This part closes a toy quadcopter's hull and four arms from below and houses its cell; 100,000 a year. From the floor point between the rotors, nose toward −y, shafts stand at ±84, ±84 with arms at 42.5° to x; the upper shell meets it at z 31, with 3.8 mm bosses 30 and 74 mm inboard of each shaft, and legs take over 24 mm inboard. It receives a 25×43×8 mm cell from y −8.2; a door on 2.6 mm pins at y −23.5, z 19.5, whose latch pulls 18 N in a drop; a chin at z 25.4, screwed at (±3.4, −36.4); a circuit board at z 36.2, screwed at (±10.2, −29.6) and (0, 25.8); canopy screws at (±9.6, −36.4) and (±11, 32), heads at z 42.5; a 10×1 mm nose tab at y −49.5; and lamp boards at z 29.8 with 1.5 mm holes 43.6 and 58.4 mm inboard, over lenses with a 5.8×3 mm nose 51 mm inboard. The cell plugs into a pigtail of two 1.7 mm wires, soldered to the circuit board at (±2.2, −9). The camera's back is at y −47.8, its axis at z 34.4. Propellers carry one pip if they turn clockwise from above and two if anticlockwise, and each arm shows the same.

Nearly everything here mates from above or below, so one ABS moulding drawn straight along z can hold it all without slides. Walls are 1 mm, and most bosses, ribs and pockets have 0.8° draft.

The bay is 26.8 mm wide at its roof, which leaves 0.9 mm beside the cell. Ribs stop the cell at both ends; the rear ones slope, to lead it past the latch. A notch in each side wall lets two fingers pinch it. In the rear wall a slot leaves a ledge 1 mm thick, on which the latch's barb rests.

Frame screws sit in sunk wells with a 1.2 mm floor. Above each floor a 4 mm cup takes the 3.8 mm boss, so the bosses also locate the shells. Four tubes carry the canopy's screws up past the circuit board. Pins with a stepped foot hold the lamp boards at height, and slots under the arms let air through.

The rib at y −13 grips the pigtail's wires, to keep a tug off the solder joints. At the wires' height its notches are 1.3 mm wide, which squeezes each wire by 0.4 mm; notches of 1.7 mm, as wide as the wires, would let them slip.

CAD program (CadQuery, mm):

```python
"""Lower frame. Belly and the undersides of the arms, with the battery bay."""

import math
import cadquery as cq

ROTOR_HALF = 84  # half the distance between neighbouring shafts
ARM_ANGLE = 42.5  # from the x axis
SEAM = 31  # height of the joint between the upper and the lower mouldings
WALL = 1
GAP = 0.15  # between mouldings that meet edge to edge
DRAFT = 0.8  # of bosses, ribs and cored holes
LEAD_IN = 0.3
LAND = 2.5  # depth at which a screw's pilot hole has the diameter PILOT_D
PILOT_D, CLEAR_D, BOSS_D, WELL_D = 1.3, 2, 3.8, 3.7
CUP_D, CUP_DEPTH, WELL_FLOOR = 4, 0.8, 1.2  # each boss stands in a cup, which locates it
ARM_BOTTOM = 26.5
ARM_ROOT, ARM_END = -108, -24  # the lower frame ends where the leg's tongue begins
ARM_AT_SEAM = [(ARM_ROOT, 8.4), (-26, 6.9), (-18, 7.2), (-12, 8.9), (-6, 11.7), (0, 13.1), (11, 11.6), (15, 0)]
ARM_AT_BOTTOM = [(ARM_ROOT, 7.2), (-26, 5.4), (-18, 5.6), (-12, 7.1), (-6, 10.2), (0, 11.7), (9, 9.8), (13.5, 0)]
ARM_SCREW_X = (-30, -74)
ARM_VENT_X, ARM_VENT = (-37, -40, -63, -66), (1.4, 5)
PIP_D = 1.2
PIP_H = 0.3
PIP_PITCH = 2.2
ARM_PIP_X = -58
NOSE = -55.2
TAIL = 48
CANOPY_SCREWS = [(9.6, -36.4), (-9.6, -36.4), (11, 32), (-11, 32)]
DECK, DECK_POCKET = 45, 0.5
TUBE_TOP = DECK - DECK_POCKET - WALL  # four tubes lead the canopy's screws up from the belly
FLOOR = 25.4
HULL_AT_SEAM = [(8.8, NOSE), (15.4, -50), (17.2, -39.4), (20.8, -35.6), (21.1, -6), (25.5, 19), (21.2, TAIL)]
HULL_AT_FLOOR = [(8.6, NOSE + 0.2), (13.8, -51), (16, -39.2), (18.6, -35), (19.6, -6), (22, 19), (19.4, TAIL - 2)]
BELLY = 20
CHIN_SCREWS = [(3.4, -36.4), (-3.4, -36.4)]
BAY_HALF, BAY_FRONT, BAY_REAR, BAY_ROOF = 13.4, -17.8, 40.1, 31.2
BAY_MOUTH = BELLY + WALL
STOP_X, STOP_PLAY = 9.4, 0.3  # sloped ribs lead the cell's rear end past the latch
SCALLOP, SCALLOP_LEAN = (-6.5, 13.5), 2.5  # from y to y, where fingers take the cell by its sides
TAIL_SLOT_HALF, TAIL_SLOT, GRIP_Y, REST_Y = 3.7, (-33.3, -15.5), -13, 12.4  # the pigtail's way out, its strain relief, and a rib under the board
HINGE_Y = -23.5
KNUCKLE_HALF = 6.8
PIN_L = 3
LATCH_HALF = 8
CATCH_Z = 22
LENS_Z = 34.4
BEZEL_FRONT, BEZEL_BACK = -55.9, -49
BEZEL_OUTLINE, BEZEL_RADII = [(11.8, 26.7), (12.6, 33), (10, 40), (6.4, 43.4)], [2.5, 12, 12, 5]
BEZEL_TAB_HALF = 5
CAMERA_FRONT = -52.8
CAMERA_DEPTH = 5
HANDS = {"front left": -1, "rear left": 1, "rear right": -1, "front right": 1}  # 1 turns anticlockwise from above
BOARD_Z = 36.2
BOARD_SCREWS = [(10.2, -29.6), (-10.2, -29.6), (0, 25.8)]
TAIL_PADS = [(2.2, -9), (-2.2, -9)]
CELL_L = 43
CELL_T = 8
CELL_FRONT = -8.2
LAMP_X = -51
LAMP_BOARD = (19, 6.4, 0.8)
LAMP_Z = 29.8
LAMP_HOLE_D = 1.5
LAMP_PINS_X = (-7.4, 7.4)
LENS_SIZE = (6, 3.2)
SLIP = 0.1
CELL_WIRE = 1.7
CORNERS = {"front left": (1, -1), "rear left": (1, 1), "rear right": (-1, 1), "front right": (-1, -1)}
POD_ANGLES = {name: sy * (90 - sx * (90 - ARM_ANGLE)) for name, (sx, sy) in CORNERS.items()}
PODS = {
    name: cq.Location(cq.Vector(sx * ROTOR_HALF, sy * ROTOR_HALF, 0), cq.Vector(0, 0, 1), POD_ANGLES[name])
    for name, (sx, sy) in CORNERS.items()
}
TAPER = math.tan(math.radians(DRAFT))


def mirrored(half):
    """A whole outline from its half at +x."""
    return [*half, *((-x, y) for x, y in reversed(half))]


def both_flanks(half):
    """A whole outline from its half at +y."""
    return [*((x, -y) for x, y in half), *(p for p in reversed(half) if p[1])]


def shrunk(points, by, smooth=False):
    """An anticlockwise outline moved inward."""
    corners = [cq.Vector(*p) for p in points]
    out = []
    for before, here, after in zip(corners[-1:] + corners, corners, corners[1:] + corners[:1]):
        first, second = (cq.Vector(0, 0, 1).cross(v).normalized() for v in (here - before, after - here))
        way = (first + second).normalized() if smooth else (first + second) * (1 / (1 + first.dot(second)))
        out.append((here + way * by).toTuple()[:2])
    return out


def rounded(points, radius, plane):
    """A closed outline with every corner rounded, as far as its sides allow."""
    corners = [cq.Vector(*p) for p in points]
    radii = radius if isinstance(radius, list) else [radius] * len(corners)
    arcs = []
    for before, here, after, r in zip(corners[-1:] + corners, corners, corners[1:] + corners[:1], radii):
        back, on = (before - here).normalized(), (after - here).normalized()
        reach = min(r / math.tan(back.getAngle(on) / 2), 0.47 * (before - here).Length, 0.47 * (after - here).Length)
        arcs.append((here + back * reach, back * -1, here + on * reach))
    edges = []
    for arc, following in zip(arcs, arcs[1:] + arcs[:1]):
        edges += [cq.Edge.makeTangentArc(*arc), cq.Edge.makeLine(arc[2], following[0])]
    return cq.Wire.assembleEdges(edges).moved(cq.Location(plane))


def ruled(*outlines):
    return cq.Workplane(obj=cq.Solid.makeLoft(list(outlines), True))


def together(*features):
    """Several features on one stack, to be added or cut at once."""
    return cq.Workplane("XY").newObject([shape for feature in features for shape in feature.vals()])


def athwart(points, start, end):
    """A side outline (y, z), drawn out along x."""
    return cq.Workplane("YZ", origin=(start, 0, 0)).polyline(points).close().extrude(end - start)


def slab(x, y, z):
    """A block between two values of each coordinate."""
    return cq.Workplane("XY", origin=(min(x), min(y), min(z))).box(
        abs(x[1] - x[0]), abs(y[1] - y[0]), abs(z[1] - z[0]), centered=False
    )


def drafted(x, y, tip, root, taper=TAPER):
    """A rib or pocket of the sizes x and y at the height tip, which widens toward the height root."""
    length, width, more = abs(x[1] - x[0]), abs(y[1] - y[0]), 2 * taper * abs(root - tip)
    return (
        cq.Workplane("XY", origin=(sum(x) / 2, sum(y) / 2, tip))
        .rect(length, width)
        .workplane(offset=root - tip)
        .rect(length + more, width + more)
        .loft(ruled=True)
    )


def turned(profile, at=(0, 0)):
    """A profile (radius, z) revolved about an upright axis."""
    return cq.Workplane("XZ", origin=(*at, 0)).polyline(profile).close().revolve(360, (0, 0, 0), (0, 1, 0))


def post(at, d, tip, root, taper=TAPER):
    """A boss or core pin of diameter d at the height tip, which widens toward the height root."""
    return turned([(0, tip), (d / 2, tip), (d / 2 + taper * abs(root - tip), root), (0, root)], at)


def pilot(at, mouth, floor):
    """The cored hole for a thread-forming screw; it has its size halfway along the thread."""
    r = lambda depth: PILOT_D / 2 + TAPER * (LAND - depth)
    return turned([(0, mouth), (r(0) + LEAD_IN, mouth), (r(LEAD_IN), mouth + math.copysign(LEAD_IN, floor - mouth)), (r(abs(floor - mouth)), floor), (0, floor)], at)


def well_boss(at, outside, top):
    return post(at, CUP_D + 1.8, top, outside + WALL / 2)


def well(at, outside, top):
    """A sunk seat for a screw's head, and above it the cup for the boss that the screw goes into."""
    seat, cup = top - CUP_DEPTH - WELL_FLOOR, top - CUP_DEPTH
    return turned([(0, outside - 1), (WELL_D / 2 + TAPER * (seat - outside + 1), outside - 1), (WELL_D / 2, seat), (CLEAR_D / 2, seat), (CLEAR_D / 2, cup),
                   (CUP_D / 2 - 0.05, cup), (CUP_D / 2 + 0.1, top), (0, top)], at)


def at_pods(*features):
    """The features of one arm, repeated on all four."""
    return together(*(cq.Workplane(obj=feature.val().moved(pod)) for pod in PODS.values() for feature in features))


def arm_outline(half, z, inset):
    """Straight flanks that flow into the round of the pod."""
    root = [cq.Vector(ARM_ROOT, side * (half[0][1] - inset), z) for side in (-1, 1)]
    curve = [cq.Vector(x, y, z) for x, y in shrunk(both_flanks(half), inset, smooth=True)[1:-1]]
    ways = [(curve[0] - root[0]).normalized() * 8, (root[1] - curve[-1]).normalized() * 8]
    pod = cq.Edge.makeSpline(curve, tangents=ways, parameters=[float(i) for i in range(len(curve))], scale=False)
    return cq.Wire.assembleEdges([
        cq.Edge.makeLine(root[0], curve[0]),
        pod,
        cq.Edge.makeLine(curve[-1], root[1]),
        cq.Edge.makeLine(root[1], root[0]),
    ])


def lower_arm(inset=0.0):
    """An arm with the flare of its pod, below the seam."""
    body = ruled(arm_outline(ARM_AT_BOTTOM, ARM_BOTTOM, 1.05 * inset), arm_outline(ARM_AT_SEAM, SEAM, 1.05 * inset))
    return body.cut(slab((-120, 30), (-30, 30), (ARM_BOTTOM - 1, ARM_BOTTOM + inset))) if inset else body


def bay(grow=0.0, bottom=BELLY):
    """The battery's room; grown, the hump that it makes in the lower frame."""
    return drafted((-BAY_HALF - grow, BAY_HALF + grow), (BAY_FRONT - grow, BAY_REAR + grow), BAY_ROOF + grow, bottom)


def tube_foot(at):
    """Underside of the lower frame at a point: the roof of the bay, or the floor ahead of it."""
    return BAY_ROOF if at[1] > BAY_FRONT else FLOOR


def latch_slot():
    return drafted((-LATCH_HALF - 0.3, LATCH_HALF + 0.3), (BAY_REAR - 0.4, BAY_REAR + 1.4), CATCH_Z, BAY_ROOF + WALL + 0.2, 0.05)


def lower_body(inset=0.0):
    """The whole lower frame, without the battery bay."""
    hull = ruled(*(
        rounded(shrunk(mirrored(half), 1.05 * inset), 2.5 - inset, cq.Plane.named("XY", (0, 0, z)))
        for half, z in ((HULL_AT_FLOOR, FLOOR), (HULL_AT_SEAM, SEAM))
    ))
    if inset:
        hull = hull.cut(slab((-40, 40), (-70, 70), (FLOOR - 1, FLOOR + inset)))
    arm = lower_arm(inset).cut(slab((ARM_END - GAP + inset, 30), (-30, 30), (ARM_BOTTOM - 5, SEAM + 5)))
    middle = slab((-15.5, 15.5), (-60, 60), (0, 60))
    return hull.union(together(*(cq.Workplane(obj=shape).cut(middle) for shape in at_pods(arm).vals())))


def bezel_body(inset=0.0, front=BEZEL_FRONT, back=BEZEL_BACK):
    def outline(y):
        by = inset - 0.025 * (y - BEZEL_FRONT)
        return rounded(shrunk(mirrored(BEZEL_OUTLINE), by), [r - by for r in BEZEL_RADII + BEZEL_RADII[::-1]], cq.Plane.named("XZ", (0, y, 0)))

    return ruled(outline(front), outline(back))


def slot(length, width, z, high, at=(0, 0), turn=0):
    """A round-ended upright prism."""
    return cq.Workplane("XY", origin=(*at, z)).slot2D(length, width, turn).extrude(high)


def scallop(side):
    """The finger notch in one wall of the bay."""
    front, rear = SCALLOP
    outline = [(front, BAY_MOUTH - 0.5), (rear, BAY_MOUTH - 0.5), (rear - SCALLOP_LEAN, FLOOR), (front + SCALLOP_LEAN, FLOOR)]
    return athwart(outline, side * (BAY_HALF - 0.5), side * (BAY_HALF + 2 * WALL))


def tail_slot():
    return drafted((-TAIL_SLOT_HALF, TAIL_SLOT_HALF), TAIL_SLOT, BAY_ROOF + WALL + 0.2, BELLY)


def pips(hand):
    """Where the pips of a hand lie, along their row."""
    return (0,) if hand < 0 else (-PIP_PITCH / 2, PIP_PITCH / 2)


skirt = WALL + TAPER * (BAY_ROOF - BAY_MOUTH)
frame = lower_body().cut(lower_body(WALL))
frame = frame.cut(bezel_body(-GAP, BEZEL_FRONT - 1).cut(slab((-30, 30), (-65, -40), (FLOOR - 1, FLOOR + WALL))))
frame = frame.cut(slab((-BEZEL_TAB_HALF - GAP, BEZEL_TAB_HALF + GAP), (BEZEL_BACK - WALL - 0.1, BEZEL_BACK + 0.1), (FLOOR - 1, FLOOR + 2)))

# battery bay, with two finger notches, a pocket for the latch's barb, and ribs that stop the cell at both ends
frame = frame.union(together(
    bay(WALL, FLOOR + WALL / 2),
    drafted((-BAY_HALF - skirt, BAY_HALF + skirt), (BAY_FRONT - skirt, BAY_REAR + skirt), BAY_MOUTH, FLOOR + WALL / 2),
))
frame = frame.union(drafted((-LATCH_HALF - 1.5, LATCH_HALF + 1.5), (BAY_REAR + 0.5, BAY_REAR + 2.6), BAY_MOUTH, FLOOR + WALL / 2))
frame = frame.cut(together(bay(), latch_slot(), scallop(1), scallop(-1)))
frame = frame.union(together(*(
    drafted((side * (BAY_HALF - 4), side * (BAY_HALF + 0.4)), (CELL_FRONT - 1.3, CELL_FRONT - 0.4), BAY_MOUTH + 2, BAY_ROOF + WALL / 2)
    for side in (1, -1)
)))
stop, top, rear = CELL_FRONT + CELL_L + STOP_PLAY, BAY_ROOF + WALL / 2, BAY_REAR + WALL / 2
ramp = athwart([(stop - 0.1, top), (stop, BAY_MOUTH + CELL_T / 2 + 1), (rear - 1.6, BAY_MOUTH + 0.3), (rear, BAY_MOUTH + 0.3), (rear, top)], -BAY_HALF, BAY_HALF)
frame = frame.union(together(*(
    ramp.intersect(drafted((side * STOP_X, side * (STOP_X + WALL)), (CELL_FRONT, rear + 1), BAY_MOUTH, top + 1, 0.01))
    for side in (1, -1)
)))

# the pigtail's slot, and two ribs under the board; the front one grips the pigtail's wires, which its notches squeeze by 0.4 mm
frame = frame.cut(tail_slot())
frame = frame.union(together(*(
    drafted((-half, half), (y - WALL / 2, y + WALL / 2), BOARD_Z, top) for half, y in ((4.6, GRIP_Y), (9, REST_Y))
)))
frame = frame.cut(together(*(
    drafted((x - CELL_WIRE / 2 + 0.23, x + CELL_WIRE / 2 - 0.23), (GRIP_Y - 1, GRIP_Y + 1), BAY_ROOF + WALL + 1, BOARD_Z + 1)
    for x, _ in TAIL_PADS
)))

# keepers over the door's pins, and two ribs behind the camera
frame = frame.union(together(*(
    drafted((side * (KNUCKLE_HALF + 0.4), side * (KNUCKLE_HALF + PIN_L)), (HINGE_Y - 0.75, HINGE_Y + 0.75), BAY_MOUTH, FLOOR + WALL / 2)
    for side in (1, -1)
)))
back = CAMERA_FRONT + CAMERA_DEPTH + GAP
frame = frame.union(together(*(
    drafted((side * 2, side * 2.9), (back, back + 3), LENS_Z, FLOOR + WALL / 2) for side in (1, -1)
)))

# tubes for the canopy's screws
frame = frame.union(together(*(post(at, WELL_D + 1.8, TUBE_TOP, tube_foot(at) + WALL / 2) for at in CANOPY_SCREWS)))
frame = frame.cut(together(*(
    post(at, WELL_D, TUBE_TOP - WALL, tube_foot(at) - 0.5).union(post(at, CLEAR_D, TUBE_TOP - 2, DECK, 0))
    for at in CANOPY_SCREWS
)))

# screw wells, air slots, lamp windows, lamp pins and pips in the arms
frame = frame.union(at_pods(*(well_boss((x, 0), ARM_BOTTOM, SEAM) for x in ARM_SCREW_X)))
frame = frame.cut(at_pods(*(well((x, 0), ARM_BOTTOM, SEAM) for x in ARM_SCREW_X)))
frame = frame.cut(at_pods(
    slot(*LENS_SIZE, ARM_BOTTOM - 1, 3, (LAMP_X, 0)),
    *(slot(ARM_VENT[1], ARM_VENT[0], ARM_BOTTOM - 1, 3, (x, 0), 90) for x in ARM_VENT_X),
))
pin, top = LAMP_HOLE_D / 2 - SLIP, LAMP_Z + LAMP_BOARD[2] + 0.4
pin_profile = [(0, ARM_BOTTOM + WALL / 2), (pin + 0.6, ARM_BOTTOM + WALL / 2), (pin + 0.5, LAMP_Z), (pin, LAMP_Z), (pin, top - LEAD_IN), (pin - LEAD_IN, top), (0, top)]
frame = frame.union(at_pods(*(turned(pin_profile, (LAMP_X + x, 0)) for x in LAMP_PINS_X)))
frame = frame.union(together(*(
    cq.Workplane(obj=post((ARM_PIP_X, y), PIP_D, ARM_BOTTOM - PIP_H, ARM_BOTTOM + 0.2, 0.2).val().moved(pod))
    for name, pod in PODS.items()
    for y in pips(HANDS[name])
)))

# posts for the flight board
frame = frame.union(together(*(post(at, BOSS_D, BOARD_Z, tube_foot(at) + WALL / 2) for at in BOARD_SCREWS)))
frame = frame.cut(together(*(pilot(at, BOARD_Z, tube_foot(at) + 0.7 * WALL) for at in BOARD_SCREWS)))

# bosses for the chin
frame = frame.union(together(*(post(at, BOSS_D, SEAM, FLOOR - CUP_DEPTH, 0.008) for at in CHIN_SCREWS)))
frame = frame.cut(together(*(pilot(at, FLOOR - CUP_DEPTH, SEAM - WALL) for at in CHIN_SCREWS)))

result = frame
```
